The base carries a six-axis arm on a concrete floor. Datum: floor level under the first joint's axis, x forward, z up.

- Reducer on top: seat at z 325, pilot 400 × 22, 24 M12 on 432, the first 7.5° from x, and an 8 mm locating pin on the same circle at 0°; its 390 tail hangs in grease to z 230. An 85 mm cable sleeve turns inside, down to z 200.
- Floor: eight M20 anchors at (±335, ±250) and (±250, ±335); 20 mm locating pins at (290, 290) and (−290, −290).
- Stop bar, 46 wide, lying along x at z 288 from x −472; M16 at x −455 and −427. Its post at x −315 takes 25 kN sideways from the drive, and about 80 kN in a crash at full speed, when the bar bends.
- Rear plate 420 × 200, centred at x −528, z 145; M6 at y ±65, ±195, z 55, 235; 340 × 150 open behind.
- Cable bracket under a face at z 206: M8 at (−258, ±20).
- Earth screw M8 in the back, at y −150, z 262. Name plate 128 × 108 on the side at y −379: M3 at x −66 and 50, z 53 and 149.
- In the neck's side, a 6 mm gauge pin for the joint's zero at 90° from x, z 280, and an M10 × 1 grease plug at 120°, z 262. M16 levelling screws in the foot at (±338, ±338).

Moments: 21 kN m tipping, 7.8 about z, or 25 about z in that crash. When the lower arm strikes its own stop at full speed, 170 kN at 216 mm from the shoulder's axis, 37 or more tipping. Coolant splash. 150 a year.

The base must be stiff, hollow for cables and closed round the grease, so it is one sand casting in ductile iron, made upright on one large core, with a second for the grease room. The foot is 756 square, which leaves room round the outer anchors. The arm tips it in any direction, and the furthest anchors lie 418 mm from the axis, so each is pulled with up to 21 kN m × 418 / 698,900 mm² = 12.6 kN at work. When the lower arm strikes its stop, 37 kN m makes that 22 kN or more, and the anchors must be chosen for it.

Between the corners the underside is relieved by 8 mm, so it stands on four pads and can't rock on a high middle. These are faced first, and the reducer's seat is cut from them.

Walls are 16 mm and the deck 20, with six 14 mm ribs under the neck, where the moment comes in. A cast floor from z 206 to 222 closes the grease room 8 mm below the reducer's tail. It holds a lip seal on the sleeve. A pad at its edge takes the cable bracket.

Two cheeks form a channel for the stop bar, so the sideways blow doesn't rest on its screws alone.

The model, in CadQuery:

```python
"""Base."""

import math
import cadquery as cq

DRAFT = 1
LEAD_IN = 1  # chamfer at the mouth of every seat in a casting
MILLED_PLAY = 0.2


def facing(x_dir, z_dir):
    """Planes whose z looks out of a face that is turned that way."""
    return lambda x, y, z: cq.Plane((x, y, z), x_dir, z_dir)


up, down = facing((1, 0, 0), (0, 0, 1)), facing((1, 0, 0), (0, 0, -1))
near, far = facing((1, 0, 0), (0, -1, 0)), facing((1, 0, 0), (0, 1, 0))
aft = facing((0, 1, 0), (-1, 0, 0))


def polar(radius, angle):
    return radius * math.cos(math.radians(angle)), radius * math.sin(math.radians(angle))


def circle_of(diameter, angles):
    return [polar(diameter / 2, angle) for angle in angles]


def evenly(count, first=0):
    return [first + 360 * k / count for k in range(count)]


PITCH = {3: 0.5, 6: 1, 8: 1.25, 12: 1.75}
TAP_DRILL = {3: 2.5, 6: 5, 8: 6.8, 12: 10.2}
DRILL_POINT = 0.3  # height of a 118 degree point, in diameters
PLUG_THREAD = 10
DOWEL = (8, 20)
DOWEL_PLAY = 0.2
MASTERING_HOLE = (6, 10)  # one on each side of every joint: a gauge pins the two at the joint's zero
FIXTURE_D = 6.8  # holes that hold a casting on the machine table


def revolved(points):
    """A solid turned about z from its half section, (r, z)."""
    return cq.Workplane("XZ").polyline(points).close().revolve(360, (0, 0, 0), (0, 1, 0))


def bore(plane, points, d, depth):
    """Plain holes with their mouths in the plane."""
    return cq.Workplane(plane).pushPoints(points).circle(d / 2).extrude(-depth)


def drilled(plane, points, side, drill):
    """Blind holes with a drill point under their side, (r, z)."""
    tool = revolved([(0, 0), *side, (0, side[-1][1] - DRILL_POINT * drill)]).val()
    return cq.Workplane(plane).pushPoints(points).eachpoint(lambda loc: tool.moved(loc), useLocalCoordinates=True)


def threads(plane, points, size, length, grip):
    """Blind tapped holes for ISO 4762 screws; grip is what the head clamps."""
    depth = math.ceil(length - grip + 1.5 * PITCH[size])
    drill, bottom = TAP_DRILL[size], depth + 2 * PITCH[size]
    return drilled(plane, points, [(size / 2, 0), (size / 2, -depth), (drill / 2, -depth), (drill / 2, -bottom)], drill)


def reamed(plane, points, d, depth):
    drill = d - 0.2
    return drilled(plane, points, [(d / 2, 0), (d / 2, -depth), (drill / 2, -depth)], drill)


def rounded(corners, radius):
    """A flat outline with all its corners rounded."""
    wire = cq.Wire.makePolygon([cq.Vector(x, y, 0) for x, y in corners], close=True)
    return cq.Sketch().face(wire).vertices().fillet(radius)


def slab(plane, outline, height, edge):
    """A drafted outline raised from its plane, with rounded edges at its top."""
    return cq.Workplane(plane).placeSketch(outline).extrude(height, taper=DRAFT).faces(">Z").edges().fillet(edge)


def oblong(length, width, radius):
    return cq.Sketch().rect(length, width).vertices().fillet(radius)


J1_AT = up(0, 0, 325)
J1_PILOT_D, J1_SCREW_CIRCLE = 400, 432
FOOT_HALF, FOOT_HEIGHT = 378, 40
FOOT_PADS_FROM, FOOT_RELIEF = 190, 8  # it stands on its four corners
BASE_HEIGHT, BASE_ARM_HALF, BASE_NOTCH = 242, 203, 286
BASE_WALL, BASE_DECK, BASE_RIB = 16, 20, 14
BOX_BACK, BOX_FRONT, BOX_HALF, BOX_HEIGHT = -526, -310, 248, 285
BOX_SHOULDER = (-426, -382)
NECK_D, NECK_CORE = 458, 408
WELL_D, WELL_FLOOR, WELL_SEAL = 456, (206, 222), (100, 9)  # the floor that closes J1's grease room, and its seal on the cable sleeve
NAME_PLATE_AT, NAME_PLATE = near(-8, -FOOT_HALF - 1, 101), (128, 108, 1.5)
ANCHOR_D, ANCHORS, LEVELLERS, LOCATOR_D, LOCATORS = 24, (335, 250), 338, 20, 290  # floor holes
PANEL_AT, PANEL, PANEL_WINDOW = aft(BOX_BACK - 2, 0, 145), (420, 200, 4), (360, 164)
BRACKET_T = 5
BASE_BRACKET_AT = down(-285, 0, WELL_FLOOR[0])
STOP_X, STOP_Z = -400, BOX_HEIGHT + 3
STOP_BAR = 46
STOP_CHEEKS = (-70, -5, 63, 34)
EARTH_Z, EARTH_WASHER_T = 262, 1.6
EARTH_AT = cq.Plane((BOX_BACK + EARTH_Z * math.tan(math.radians(DRAFT)), -150, EARTH_Z), (0, 1, 0),
                    (-math.cos(math.radians(DRAFT)), 0, math.sin(math.radians(DRAFT))))
QUARTERS = [(1, 1), (-1, 1), (-1, -1), (1, -1)]


def base_plan(inset):
    quarter = [(FOOT_HALF - inset, BASE_ARM_HALF - inset), (BASE_NOTCH - inset * 0.4, BASE_ARM_HALF - inset),
               (BASE_ARM_HALF - inset, BASE_NOTCH - inset * 0.4), (BASE_ARM_HALF - inset, FOOT_HALF - inset)]
    return rounded([(x * a, y * b) for x, y in QUARTERS for a, b in quarter[::x * y]], 14)


def box_plan(inset):
    half = [(BOX_FRONT - inset, BASE_ARM_HALF - inset - 1), (BOX_SHOULDER[1] - inset * 0.4, BASE_ARM_HALF - inset - 1),
            (BOX_SHOULDER[0] - inset * 0.4, BOX_HALF - inset), (BOX_BACK + inset * 1.3, BOX_HALF - inset)]
    return rounded(half + [(x, -y) for x, y in half[::-1]], 16)


def base_room():
    room = slab(up(0, 0, 0), base_plan(BASE_WALL), BASE_HEIGHT - BASE_DECK, 8)
    room = room.union(slab(up(0, 0, 0), box_plan(BASE_WALL), BOX_HEIGHT - 35, 8))

    # ribs under the neck
    rib_from = NECK_CORE / 2 + 8
    rib = (
        cq.Workplane("XZ", origin=(0, BASE_RIB / 2, 0))
        .polyline([(rib_from, 230), (rib_from, 180), (400, 20), (400, 230)])
        .close()
        .extrude(BASE_RIB)
        .edges(cq.selectors.NearestToPointSelector((rib_from, 0, 180)))
        .fillet(20)
        .faces("|Y")
        .edges()
        .fillet(4)
    )
    for angle in (-20, 20, 70, 110, 250, 290):
        room = room.cut(rib.rotate((0, 0, 0), (0, 0, 1), angle))

    floor = cq.Workplane(up(0, 0, WELL_FLOOR[0])).circle(WELL_D / 2).extrude(30).faces("<Z").edges().fillet(4)
    bracket_pad = cq.Workplane(up(-285 + 36, 0, WELL_FLOOR[0])).rect(88, 72).extrude(30).edges("|Z").fillet(8)
    return room.cut(floor).cut(bracket_pad)


def base_casting():
    neck_r, neck_top = NECK_D / 2, J1_AT.origin.z
    base = cq.Workplane().placeSketch(oblong(2 * FOOT_HALF, 2 * FOOT_HALF, 20)).extrude(FOOT_HEIGHT, taper=DRAFT)
    base = base.union(slab(up(0, 0, 0), base_plan(0), BASE_HEIGHT, 8))
    base = base.union(slab(up(0, 0, 0), box_plan(0), BOX_HEIGHT, 8))

    neck = cq.Workplane(up(0, 0, BASE_HEIGHT - 5)).circle((NECK_D + 3) / 2).extrude(neck_top - BASE_HEIGHT + 5, taper=DRAFT)
    base = (
        base.union(neck)
        .edges("%CIRCLE")
        .filter(lambda e: abs(e.radius() - neck_r) < 3 and e.Center().z < BASE_HEIGHT + 1)
        .fillet(12)
    )
    base = base.union(slab(up(neck_r + 3, 0, BASE_HEIGHT - 5), oblong(26, 44, 6), neck_top - BASE_HEIGHT - 3, 3))

    x0, x1, half, height = STOP_CHEEKS
    base = base.union(slab(up(STOP_X + (x0 + x1) / 2, 0, STOP_Z - 6), oblong(x1 - x0, 2 * half, 8), height + 6, 3))
    base = base.union(cq.Workplane(NAME_PLATE_AT).rect(NAME_PLATE[0] + 4, NAME_PLATE[1] + 4).extrude(-9).edges("|Y").fillet(6))
    base = base.union(cq.Workplane(PANEL_AT).rect(*PANEL[:2]).extrude(-12).edges("|X").fillet(10))

    core_r = NECK_CORE / 2
    well = revolved([(0, WELL_FLOOR[1]), (core_r, WELL_FLOOR[1]), (core_r, 292), (core_r - 12, 304), (0, 304)]).faces("<Z").edges().fillet(5)
    window = cq.Workplane(PANEL_AT).rect(*PANEL_WINDOW).extrude(-40).edges("|X").fillet(15)
    base = base.cut(base_room()).cut(well).cut(window)

    relief_top = FOOT_PADS_FROM - FOOT_RELIEF * math.tan(math.radians(10))
    relief = (
        cq.Workplane("YZ", origin=(-600, 0, 0))
        .polyline([(-FOOT_PADS_FROM, 0), (FOOT_PADS_FROM, 0), (relief_top, FOOT_RELIEF), (-relief_top, FOOT_RELIEF)])
        .close()
        .extrude(1200)
    )
    base = base.cut(relief).cut(relief.rotate((0, 0, 0), (0, 0, 1), 90))
    behind = cq.Workplane(origin=(-600, -600, 0)).box(600 - FOOT_HALF, 1200, FOOT_RELIEF, centered=False)
    return base.cut(behind)


neck_top, pilot_r = J1_AT.origin.z, J1_PILOT_D / 2
seal_r, seal_z = WELL_SEAL[0] / 2, WELL_FLOOR[1] - WELL_SEAL[1]
seats = [
    revolved([(0, neck_top), (pilot_r + LEAD_IN, neck_top), (pilot_r, neck_top - LEAD_IN), (pilot_r, neck_top - 30), (0, neck_top - 30)]),
    revolved([(0, WELL_FLOOR[1]), (seal_r + LEAD_IN, WELL_FLOOR[1]), (seal_r, WELL_FLOOR[1] - LEAD_IN), (seal_r, seal_z),
              (46, seal_z), (46, WELL_FLOOR[0]), (0, WELL_FLOOR[0])]),
    cq.Workplane(up(STOP_X + sum(STOP_CHEEKS[:2]) / 2, 0, STOP_Z)).box(
        STOP_CHEEKS[1] - STOP_CHEEKS[0] + 2, STOP_BAR + MILLED_PLAY, STOP_CHEEKS[3], centered=(True, True, False)),
]

foot_top = up(0, 0, FOOT_HEIGHT)
holes = [
    bore(foot_top, [(x * a, y * b) for x, y in QUARTERS for a, b in (ANCHORS, ANCHORS[::-1])], ANCHOR_D, FOOT_HEIGHT),
    bore(foot_top, [(x * LEVELLERS, y * LEVELLERS) for x, y in QUARTERS], 16, FOOT_HEIGHT),
    bore(foot_top, [(way * LOCATORS, way * LOCATORS) for way in (1, -1)], LOCATOR_D, FOOT_HEIGHT),
    threads(J1_AT, circle_of(J1_SCREW_CIRCLE, evenly(24, 7.5)), 12, 50, 32),
    reamed(J1_AT, [(J1_SCREW_CIRCLE / 2, 0)], DOWEL[0] + DOWEL_PLAY, DOWEL[1] / 2 + 1),
    bore(up(STOP_X, 0, STOP_Z), [(-55, 0), (-27, 0)], 16, 38),
    threads(PANEL_AT, [(x, y) for x in (-195, -65, 65, 195) for y in (-90, 90)], 6, 16, PANEL[2]),
    threads(EARTH_AT, [(0, 0)], 8, 16, EARTH_WASHER_T),
    threads(NAME_PLATE_AT, [(x, y) for x in (-58, 58) for y in (-48, 48)], 3, 8, NAME_PLATE[2]),
    threads(BASE_BRACKET_AT, [(27, y) for y in (-20, 20)], 8, 20, BRACKET_T),
    bore(far(0, NECK_D / 2 + 1.5, 262), [(0, 0)], PLUG_THREAD, 30).rotate((0, 0, 0), (0, 0, 1), 30),
    reamed(far(0, NECK_D / 2 + 1, 280), [(0, 0)], *MASTERING_HOLE),
    bore(J1_AT, circle_of(J1_SCREW_CIRCLE, evenly(4, 45)), FIXTURE_D, neck_top - WELL_FLOOR[0]),
]

part = base_casting()
for cutter in [*seats, *holes]:
    part = part.cut(cutter)

result = part
```
